Needed: 500 covers a year for the back of a small lens-shifting stage, to keep fingers and dirt off its piezo stacks and their wiring. z = 0 is the stage's rear seating face, and x and y start at the lens axis.

- The stainless frame has a recess of 48 x 46 mm. Its corners are taken up by screw bosses of 3.8 mm radius at (±21, ±20). The bosses run out square to its sides, and the eight corners left there are R2.5.
- A ledge 0.9 mm wide runs round the recess at z = 0.75 mm; near the bosses, wiring channels narrow it to 0.63 mm. The cover may touch the frame only there.
- Moving parts begin at z = 0.9 mm.
- A lens barrel passes through the middle: Ø33 mm, 32 x 29.5 mm over its flats, corners R5.5. It moves 15 µm in X and Y.
- Nothing may reach z = 0.
- The stacks and their wiring carry up to 120 V; the frame is earthed.
- It carries no load, in dry air from -20 to 80 °C.

Only 0.75 mm lies between the ledge and the seating face, so this is a flat plate: 0.5 mm FR-4 glass-epoxy sheet without copper, milled, deburred and washed free of glass dust. With a 0.1 mm bond line its outer face stays 0.15 mm inside the seating face, and its inner face clears the moving parts by 0.25 mm.

The outline is 47.7 x 45.7 mm, with 0.15 mm of play all round and its corners cut away round the bosses. That leaves a lap of 0.75 mm on the full ledge and 0.48 mm where it is narrowest. The central opening clears the barrel by 0.45 mm, far more than its 15 µm of travel, which leaves room for placing the cover by hand.

The bond is soft silicone. At 80 °C the FR-4 outgrows the steel by only about 0.005 mm at the edge, which the 0.1 mm bond line takes up easily.

The cover has to be an insulator. Silicone and anodising would cut an aluminium one off from the earthed frame, so a chafed wire could put 120 V on the plate that fingers touch. FR-4 does not conduct and needs no earth.

The model, in FreeCAD:

```python
"""Rear cover, of FR-4 sheet without copper. z = 0 is its outer face, 0.15 mm inside the stage's seating face; z points into the stage."""

import FreeCAD as App
import Part
from FreeCAD import Vector

SCREW_X = 21
SCREW_Y = 20
SEAT_X = 48
SEAT_Y = 46
SEAT_R = 2.5
BOSS_R = 3.8
HOLDER = (32, 31, 28.5, 5)
FLANGE_W = 0.5
COVER_T, COVER_PLAY, COVER_GAP = 0.5, 0.15, 0.45


def plate(width, depth, x=0, y=0):
    """A plate of the cover's thickness, centred on x, y."""
    return Part.makeBox(width, depth, COVER_T, Vector(x - width / 2, y - depth / 2, 0))


def upright_edges(shape):
    """The edges that run through the thickness."""
    return [e for e in shape.Edges if e.BoundBox.ZLength > COVER_T / 2]


def flatted(grow=0):
    """The holder's outline, a circle with four flats, grown all round."""
    d, across_x, across_y, r = HOLDER
    s = Part.makeCylinder(d / 2 + grow, COVER_T)
    s = s.common(plate(across_x + 2 * grow, across_y + 2 * grow))
    return s.makeFillet(r + grow, upright_edges(s))


def seat_outline(inset=0):
    """The cover seat, which goes round the four screw bosses."""
    r = BOSS_R + inset
    s = plate(SEAT_X - 2 * inset, SEAT_Y - 2 * inset)
    for x in (-SCREW_X - r, SCREW_X + r):
        for y in (-SCREW_Y - r, SCREW_Y + r):
            notch = plate(4 * r, 4 * r, x, y)
            s = s.cut(notch.makeFillet(r, upright_edges(notch)))
    corners = [e for e in upright_edges(s)
               if abs(e.CenterOfMass.x) > SCREW_X + 1 or abs(e.CenterOfMass.y) > SCREW_Y + 1]
    return s.makeFillet(SEAT_R - inset, corners)


outline, opening = seat_outline(COVER_PLAY), flatted(FLANGE_W + COVER_GAP)

result = outline.cut(opening)
Part.show(result)
```
